On our gym's lifting bar the disc sleeves must turn freely, so that heavy discs don't twist the user's wrists. You are designing the bearing between bar and sleeve.

- Bar: 28 mm, hard chromed.
- Sleeve: steel tube, 45 mm bore, plain inside.
- Inner end: a flange on the sleeve with a 32 mm hole. Its inside face is the datum.
- Outer end: a 40 mm washer screwed to the bar, 220 mm from the datum.

The discs put up to 750 N on each sleeve, anywhere along it. Motion is slow and never more than part of a turn at a time. The bearing must also keep the sleeve from sliding off past the washer. It gets no oil, and sweat and chalk will reach it. Cost matters more than free spin. 3,000 a year.

Slow part-turns under 750 N don't need ball bearings. One plain acetal tube filling the space runs dry, ignores sweat and costs little.

It is 44.5 mm outside and 28.5 mm inside, so it has 0.5 mm of play on both bar and sleeve. It is fixed to neither and can turn on whichever surface moves more easily.

The length is 219 mm in the 220 mm space, leaving 1 mm of end play. Discs are therefore supported along nearly the whole sleeve. Spread evenly, the pressure on the bar is only 750 / (28 x 219), about 0.12 MPa. If the discs crowd one end and 50 mm of liner takes it all, it is 750 / (28 x 50), about 0.54 MPa, which is still little for acetal.

The 8 mm wall also holds the sleeve on. If the sleeve is pulled outward, its flange pushes the liner's end, and the liner meets the washer.

With a plain bore and square ends it needs no mould: it is sawn from extruded tube.

The model, in FreeCAD:

```python
"""Sleeve liner. The datum, the flange's inside face, is at z = 4; z = 0 is the flange's other face, and +z points to the washer."""

import FreeCAD as App
import Part
from FreeCAD import Vector

PLATE = 4
TOWER = 580  # from the bar's middle to the middle of the gym's upright frame on either side
BAR_HALF = 879
BAR_SLEEVE_X = 75
SLEEVE_PLAY = 1
LINER_D = 44.5
LINER_BORE = 28.5

length = BAR_HALF - TOWER - BAR_SLEEVE_X - PLATE - SLEEVE_PLAY
start = Vector(0, 0, PLATE)

liner = Part.makeCylinder(LINER_D / 2, length, start)
bore = Part.makeCylinder(LINER_BORE / 2, length, start)

result = liner.cut(bore)
Part.show(result)
```
